- Holds and seals one adjusting needle in an air cylinder's wall. Two per cylinder, 4,000 a year.
- Datum: its top face, 0.5 mm below the wall's surface. Depths run inward.
- Hole in the aluminium wall: 6.2 mm to a ledge at 6.4, then 5.5 mm, then a 5 mm seal seat from 9.7 to 12.0. An air way to the port enters from the side at 6.8 to 9.2; the bore's air comes from below.
- Needle: head 5 mm across and 2.8 long, M2.5 x 0.35 thread from 3.8 to 6.2 below its top, and a 30 degree cone, 1.5 mm wide at 7.95. It moves 2.5 turns from shut and must never come out.
- Seals to carry: O-ring 4.8 x 0.8 outside, lip seal 3 x 5 x 1.6 in the seal seat. The needle's own O-ring needs a 5.1 mm bore.
- Air at 15 bar proof pushes outward with 45 N.

The needle has to be trapped for good, so the rim is swaged in over its head. That calls for a ductile brass, C260, turned complete from bar and nickel plated. The finished rim is 4.6 mm inside, over a 5 mm head, and its underside stops the needle at 2.5 turns.

A press fit holds the piece: 6.24 mm in the 6.2 mm hole, with +0.02 mm allowed after plating. Only the top 2.8 mm is tight, beside the plain sleeve, so the needle's thread below isn't squeezed.

The orifice is 1.5 mm, 9.3 mm down. Above it a 1 mm cross hole opens on both sides, 1.6 mm² in all, more than the 0.9 mm² that the open needle passes.

The 4.6 mm neck backs the heel of the lip seal and leaves 0.2 mm a side for air at the mouth of the 5 mm seat. Below the seal's groove the foot is only 4 mm, so the lip has room to fold.

CAD program (CadQuery, mm):

```python
"""Retainer."""

import cadquery as cq

VALVE_D = 6.2
VALVE_STEP = 6.9  # the ledge that the retainer is pressed against
RETAINER_SUNK = 0.5
RETAINER_D = VALVE_D + 0.04  # press fit
RETAINER_PRESS_L = 2.8
RETAINER_LEAD = 0.5  # taper from the pilot onto the press fit
RETAINER_PILOT_D = VALVE_D - 0.05
RETAINER_STEP = VALVE_STEP - RETAINER_SUNK
RETAINER_L = 12
RETAINER_NECK_D = 4.6  # backs the whole heel of the check seal, and the air passes round it
RETAINER_FOOT_D = 4  # leaves the lip room to fold
RETAINER_GROOVE = 4.9
RETAINER_GROOVE_W = 1
RETAINER_GROOVE_D = 4.9
CHECK_GROOVE = 9.7
CHECK_GROOVE_W = 1.8
CHECK_GROOVE_D = 3
SLEEVE_D = 5.1
SLEEVE_L = 4.45  # the head of the shut needle stays 0.3 off its floor
RETAINER_TAP_L = 8.7  # to the tap's tip, over three pitches past the thread of the shut needle
ORIFICE_AT = 9.3
ORIFICE_D = 1.5
CROSS_D = 1
CROSS_AT = 8.7
SMALL_EDGE = 0.15
NEEDLE_THREAD = 2.5  # M2.5 x 0.35
NEEDLE_PITCH = 0.35
NEEDLE_DRILL_D = NEEDLE_THREAD - NEEDLE_PITCH
NEEDLE_SEAT = 7.95  # where the cone is as wide as the orifice
NEEDLE_TURNS = 2.5  # from shut to fully open
RIM_D = 4.6
RIM_DEPTH = ORIFICE_AT - NEEDLE_SEAT - NEEDLE_TURNS * NEEDLE_PITCH


def half_section(*points):
    """Half of a round piece's section, from (diameter, height) corners."""
    return cq.Workplane("XZ").polyline([(d / 2, z) for d, z in points]).close()


def groove(inner_d, outer_d, start, width):
    """Section of a square groove."""
    return half_section((inner_d, start), (outer_d, start), (outer_d, start + width), (inner_d, start + width))


outside = half_section(
    (0, 0), (RETAINER_D, 0), (RETAINER_D, -RETAINER_PRESS_L), (RETAINER_PILOT_D, -RETAINER_PRESS_L - RETAINER_LEAD), (RETAINER_PILOT_D, -RETAINER_STEP),
    (RETAINER_NECK_D, -RETAINER_STEP), (RETAINER_NECK_D, -CHECK_GROOVE), (RETAINER_FOOT_D, -CHECK_GROOVE), (RETAINER_FOOT_D, -RETAINER_L), (0, -RETAINER_L),
)
retainer = (
    outside.revolve(360, (0, 0, 0), (0, 1, 0))
    .cut(groove(RETAINER_GROOVE_D, RETAINER_D + 1, -RETAINER_GROOVE - RETAINER_GROOVE_W, RETAINER_GROOVE_W).revolve(360, (0, 0, 0), (0, 1, 0)))
    .cut(groove(CHECK_GROOVE_D, RETAINER_D, -CHECK_GROOVE - CHECK_GROOVE_W, CHECK_GROOVE_W).revolve(360, (0, 0, 0), (0, 1, 0)))
    .faces("<Z").edges().chamfer(SMALL_EDGE)
)

# sleeve below its swaged rim, needle thread, orifice and the cross hole to the bypass
sleeve = cq.Workplane("XY", origin=(0, 0, -SLEEVE_L)).circle(SLEEVE_D / 2).extrude(SLEEVE_L - RIM_DEPTH)
cross = cq.Workplane("XZ", origin=(0, 0, -CROSS_AT)).circle(CROSS_D / 2).extrude(RETAINER_D, both=True)
retainer = (
    retainer
    .faces(">Z").workplane(origin=(0, 0, 0)).hole(RIM_D, RIM_DEPTH)
    .cut(sleeve)
    .faces(">Z").workplane(origin=(0, 0, 0)).hole(NEEDLE_THREAD, RETAINER_TAP_L)
    .faces(">Z").workplane(origin=(0, 0, 0)).hole(NEEDLE_DRILL_D, ORIFICE_AT)
    .faces(">Z").workplane(origin=(0, 0, 0)).hole(ORIFICE_D)
    .cut(cross)
)

result = retainer
```
